A DC breaker screwed to an earthed metal panel needs a cover over the live screw heads in its moulded back, the nearest of them 6.2 mm from the panel where an 8 kV impulse needs 8 mm of air; 50,000 are needed a year. Measured from the middle of the 180 mm case's lower end, there are four openings of 21.7 x 17.3 mm at 17.5 mm either side, 12.3 mm from each end, and four of 6.3 mm at 12.5 and 22.5 mm to the right, 87.3 and 96.7 mm up. The back is 74.8 x 178.8 mm and can be recessed by up to 1 mm to suit the cover, but it must bear directly on the panel around 5.4 mm mounting holes on the centre line, 19.5 mm from each end, and grooves that reach 4.8 mm in, and about 3 mm to either side of lines at 0 and 38.3 mm from the centre, cut its ends.

There isn't enough air between the screw heads and the panel, so solid insulation has to make up for it. Aramid paper 0.8 mm thick does this and lies flush in a shallow recess, so the case still sits flat.

One die-cut sheet of 70 x 175.4 mm covers all eight openings, which is simpler than several patches. It laps the terminal openings by at least 1.3 mm, as a land for glue.

At each end a notch 9 mm wide and 22.2 mm deep runs in from the edge, past the mounting hole. The case bears on the panel there, and the same notch clears the centre groove. The 8 mm corner radii keep the recess away from the corner grooves, where a square corner would leave almost no wall.

The model, in CadQuery:

```python
"""Rear plate."""

import cadquery as cq

LENGTH = 180
BACK_T = 0.8

notches = (
    cq.Workplane("XY")
    .pushPoints([(0, 0), (0, LENGTH)])
    .rect(9, 49)
    .extrude(BACK_T)
    .edges("|Z")
    .fillet(3)
)

result = (
    cq.Workplane("XY")
    .center(0, LENGTH / 2)
    .rect(70, LENGTH - 4.6)
    .extrude(BACK_T)
    .edges("|Z")
    .fillet(8)
    .cut(notches)
)
```
